We need the backbone of a robot hand's palm, ten a year. Datum: middle of the knuckle axis; x toward the thumb, y to the back, z along the fingers, in mm.

- Two finger mounts stand on a face at y −22. Each has M2.5 threads at (x, z) ±34, −4; ±18, −20.2; ±33, −53.3, and 2.65 mm pegs, for 3 mm holes, at ±26, −20.2; ±40, −24.2. The mounts' actuators reach down to z −60.4.
- Thumb servo, 28.5 wide, 34 high: axis x 35.5, y −32.5; top z −64.5; tail y 2.75, with M2.5 threads at x 27.5 and 43.5, z −75.5 and −87.5. It gives 1.5 N m.
- The thumb's bracket swings from +x to −y, between z −60 and −103.3, and reaches back to y −15.9.
- Wrist rail, 12 high from z −104: faces y −22 (from x −16 to 16) and x 16. M4 screws at z −96.4: two at x ±12.5, one sideways at y −5.5. The heads of the wrist's four M6 bolts, 10.5 round, stand at x ±17.7, y −29.7 and 5.7, and reach up to z −100.7.
- A pad (front) and circuit boards (back) screw on with M2, and a cable holder behind the servo with M2.5 at x 49.6, z −68 and −95.

The palm must bear 111 N anywhere.

Fingers and thumb must keep their places under load, so one stiff piece carries them all: 6061-T6, milled from a block.

The plate is 4 mm thick and 86 mm wide. The rail backs 32 mm of that. With 111 N at the top edge, 92 mm above the rail, this strip sees about 111 × 92 / (32 × 4² / 6) = 120 MPa, under half of yield.

Behind the notch a cradle takes the servo: a 5.1 mm side wall, a shelf over its top and a 3.25 mm tail wall for its four screws. The servo slides in with 0.15 mm of play. An 8 mm round relief frees the inside corner, where a cutter would leave a radius. The shelf stops at y −14.5, so the bracket passes it with 1.4 mm to spare.

The side wall also bears on the rail's x face and is tapped for the sideways M4. The mounts' screws are countersunk, so the pad lies flat over them.

The model, in CadQuery:

```python
"""Palm frame. One piece of aluminium: the plate that carries both fingers, and behind its notch the swing servo's cradle, with side wall, shelf and tail wall."""

from math import cos, radians, sin
import cadquery as cq

BASE = 40.4
MOUNT_Y = -22
MOUNT_SCREWS = [(34, -4), (18, -BASE / 2), (33, -53.3)]  # the first holds the finger mount down beside the knuckle axis
MOUNT_PEGS, PEG_D = [(26, -BASE / 2), (40, -BASE / 2 - 4)], 3
SERVO_W = 28.5
SERVO_TAIL = 35.25
SERVO_TAIL_HOLES = [(y, z) for y in (-8, 8) for z in (-11, -23)]
SWING_AT = (35.5, -32.5, -64.5)
CRADLE_PLAY, EDGE_BREAK = 0.15, 0.4
PALM_W, PALM_T, PALM_BOTTOM, PALM_CORNER = 86, 4, -104, 3
PALM_Y, NOTCH, NOTCH_R = MOUNT_Y - PALM_T, (SWING_AT[0] - SERVO_W / 2 - CRADLE_PLAY, -57.5), 4.5
CRADLE_X, CRADLE_Z, CRADLE_CORNER, SHELF_FRONT, WALL = (16, 53), (-100.3, -60.8), 2, -14.5, 3.25
CRADLE_FLOOR, SHELF_UNDER = SWING_AT[1] + SERVO_TAIL, SWING_AT[2] + CRADLE_PLAY
CRADLE_BACK = CRADLE_FLOOR + WALL
RELIEF_D, RELIEF_AT = 8, (NOTCH[0] + 2.7, SHELF_UNDER - 2.7)  # frees the cradle's inside corner
TAIL_SCREWS = [(SWING_AT[0] + y, SWING_AT[2] + z) for y, z in SERVO_TAIL_HOLES]
WRIST_PCD = 50
WRIST_BOLTS = [(WRIST_PCD / 2 * cos(radians(a)), WRIST_PCD / 2 * sin(radians(a))) for a in (45, 135, 225, 315)]
HEAD_ROOM_D, HEAD_ROOM_DEPTH, HEAD_ROOMS = 12, 2, [(x, PALM_BOTTOM - 2.4) for x, y in WRIST_BOLTS if y < 0]
RAIL_SCREW_Z = -96.4
RAIL_SCREWS_X = (-12.5, 12.5)
SIDE_SCREW_Y = -5.5
PAD_SCREWS = [(-37.5, -7), (37.5, -7), (37.5, -49), (13, -86), (-37.5, -86)]
SHORT_POST = 7
LONG_POST = 35
BOARD_AT = (-1, MOUNT_Y + LONG_POST, -81)
BOARD_HOLES = [(u, v) for u in (-36.5, 36.5) for v in (-9, 14)]  # two on the cradle, two on the plate
BOARD_POSTS = [(BOARD_AT[0] - u, BOARD_AT[2] + v) for u, v in BOARD_HOLES]
CONTROLLER_HOLES = (57, 20.5)
CONTROLLER_AT = (0, MOUNT_Y + SHORT_POST, -54.5)
CONTROLLER_POSTS = [(a * CONTROLLER_HOLES[1] / 2, CONTROLLER_AT[2] + b * CONTROLLER_HOLES[0] / 2) for a in (-1, 1) for b in (-1, 1)]
HOLDER_X = (46.2, CRADLE_X[1])
HOLDER_SCREWS = [(sum(HOLDER_X) / 2, z) for z in (-95, -68)]
CLEARANCE = {2: 2.4, 2.5: 2.9, 3: 3.4, 4: 4.5}
SUNK_HEAD = 2.24  # ISO 10642 head, in diameters
LEAD_IN = 0.3


def across_palm(y):
    """A plane with the hand's x and z, which looks out of the palm."""
    return cq.Workplane("XZ", origin=(0, y, 0))


PALM_OUTLINE = [(-PALM_W / 2, PALM_BOTTOM, PALM_CORNER), (-PALM_W / 2, 0, PALM_CORNER), (PALM_W / 2, 0, PALM_CORNER), (PALM_W / 2, NOTCH[1], 1), (*NOTCH, NOTCH_R), (NOTCH[0], PALM_BOTTOM, 1)]
MOUNT_SCREW_HOLES, MOUNT_PEG_HOLES = ([(s * x, z) for s in (-1, 1) for x, z in spots] for spots in (MOUNT_SCREWS, MOUNT_PEGS))
PLATE_THREADS, CRADLE_THREADS = [*PAD_SCREWS, *CONTROLLER_POSTS, *BOARD_POSTS[2:]], BOARD_POSTS[:2]

past = 2 * PALM_W
cradle = (
    across_palm(CRADLE_BACK)
    .moveTo(sum(CRADLE_X) / 2, sum(CRADLE_Z) / 2)
    .rect(CRADLE_X[1] - CRADLE_X[0], CRADLE_Z[1] - CRADLE_Z[0])
    .extrude(CRADLE_BACK - MOUNT_Y)
    .edges("|Y")
    .fillet(CRADLE_CORNER)
)
bracket_room = (  # room for the thumb bracket to swing
    across_palm(SHELF_FRONT)
    .moveTo(NOTCH[0] + past / 2, NOTCH[1] - past / 2)
    .rect(past, past)
    .extrude(SHELF_FRONT - MOUNT_Y)
    .edges("|Y")
    .fillet(NOTCH_R)
)

plate = across_palm(MOUNT_Y).polyline([corner[:2] for corner in PALM_OUTLINE]).close().extrude(PALM_T)
for x, z, radius in PALM_OUTLINE:
    plate = plate.edges(cq.selectors.NearestToPointSelector((x, MOUNT_Y - PALM_T / 2, z))).fillet(radius)

frame = cradle.cut(bracket_room).union(plate)
frame = frame.faces("<Y").edges().chamfer(EDGE_BREAK)

servo_room = (  # room for the servo
    across_palm(CRADLE_FLOOR)
    .moveTo(NOTCH[0] + past / 2, SHELF_UNDER - past / 2)
    .rect(past, past)
    .extrude(CRADLE_FLOOR - PALM_Y)
    .moveTo(*RELIEF_AT)
    .circle(RELIEF_D / 2)
    .extrude(CRADLE_FLOOR - PALM_Y)
)
frame = frame.cut(servo_room)
shelf_edge = cq.selectors.BoxSelector(
    (NOTCH[0], SHELF_FRONT - 0.1, SHELF_UNDER - 0.1),
    (CRADLE_X[1], SHELF_FRONT + 0.1, SHELF_UNDER + 0.1),
)
frame = frame.edges("|X").edges(shelf_edge).chamfer(EDGE_BREAK)

frame = (
    frame.copyWorkplane(across_palm(PALM_Y))
    .pushPoints(HEAD_ROOMS)  # for the heads of the front wrist bolts
    .hole(HEAD_ROOM_D, HEAD_ROOM_DEPTH)
    .pushPoints(MOUNT_SCREW_HOLES)
    .cskHole(CLEARANCE[2.5], SUNK_HEAD * 2.5, 90, PALM_T)
    .pushPoints(PLATE_THREADS)
    .hole(2, PALM_T)
    .pushPoints([(x, RAIL_SCREW_Z) for x in RAIL_SCREWS_X])
    .hole(CLEARANCE[4], PALM_T)
)
frame = (
    frame.copyWorkplane(cq.Workplane("ZX", origin=(0, MOUNT_Y, 0)))
    .pushPoints([(z, x) for x, z in MOUNT_PEG_HOLES])
    .cskHole(PEG_D, PEG_D + 2 * LEAD_IN, 90, PALM_T)
)
for d, spots in ((CLEARANCE[2.5], TAIL_SCREWS), (2, CRADLE_THREADS), (2.5, HOLDER_SCREWS)):
    frame = frame.copyWorkplane(across_palm(CRADLE_FLOOR)).pushPoints(spots).hole(d, WALL)
frame = (
    frame.copyWorkplane(cq.Workplane("YZ", origin=(NOTCH[0], 0, 0)))
    .pushPoints([(SIDE_SCREW_Y, RAIL_SCREW_Z)])
    .hole(4, NOTCH[0] - CRADLE_X[0])
)

result = frame
```
